Two M6 bolts, 22 mm apart, clamp a foot plate and two hardened steel leaf springs together in a prosthetic foot. The leaves have 6.6 mm holes and must stay 3 mm apart. A soft rubber pad lies in the gap; it is 21 mm from front to back and will be cut to suit you.

Design what goes round each bolt so that the bolts stay tight. Reckon with 8 kN of clamping force a bolt. When the wearer stands on the toes, the leaf levers on the bolts with another 1.5 kN each. The foot is damp inside and nobody will look at this joint for years. That makes 3,000 pieces a year.

Rubber under a bolt creeps, and the clamping force goes with it. A solid metal ring has to carry the force past the pad.

The ring is 13 mm outside with a 6.6 mm hole like those in the leaves, which leaves 99 mm² of face. At 8 kN that is 81 MPa, and at most 96 MPa when the toes add their 1.5 kN, far below what 7075 bears. Larger rings would cut the pad up: its 21 mm already leave only 4 mm on average before and behind a 13 mm hole.

Both leaves rest on these faces, so the two rings of a foot must be equally high, 3 mm. I turn them from bar, where facing and parting hold that height, and tumble them to take off the burrs. The ring has no chamfers or steps and fits either way up.

Turned and tumbled only, the ring would be bare aluminium between steel leaves. In a damp foot its faces would corrode and the bolts would go slack. So I have the rings anodised after tumbling, 15 µm thick and sealed; that adds less than 0.01 mm a face, the same on both rings.

CAD program (build123d, mm):

```python
"""Pad spacer. The foot bolts clamp through these, not through the rubber."""
# Aluminium 7075-T6, anodised 0.015 mm thick and sealed after tumbling

from build123d import *

ON_BASE = (Align.CENTER, Align.CENTER, Align.MIN)
PAD_T = 3
BOLT_HOLE = 6.6
SPACER_D = 13


def disc(d, z0, z1, at=(0, 0), mode=Mode.ADD):
    with Locations((*at, z0)):
        Cylinder(d / 2, z1 - z0, align=ON_BASE, mode=mode)


outer = SPACER_D
inner = BOLT_HOLE
height = PAD_T

with BuildPart() as ring:
    disc(outer, 0, height)
    disc(inner, 0, height, mode=Mode.SUBTRACT)

result = ring.part
```
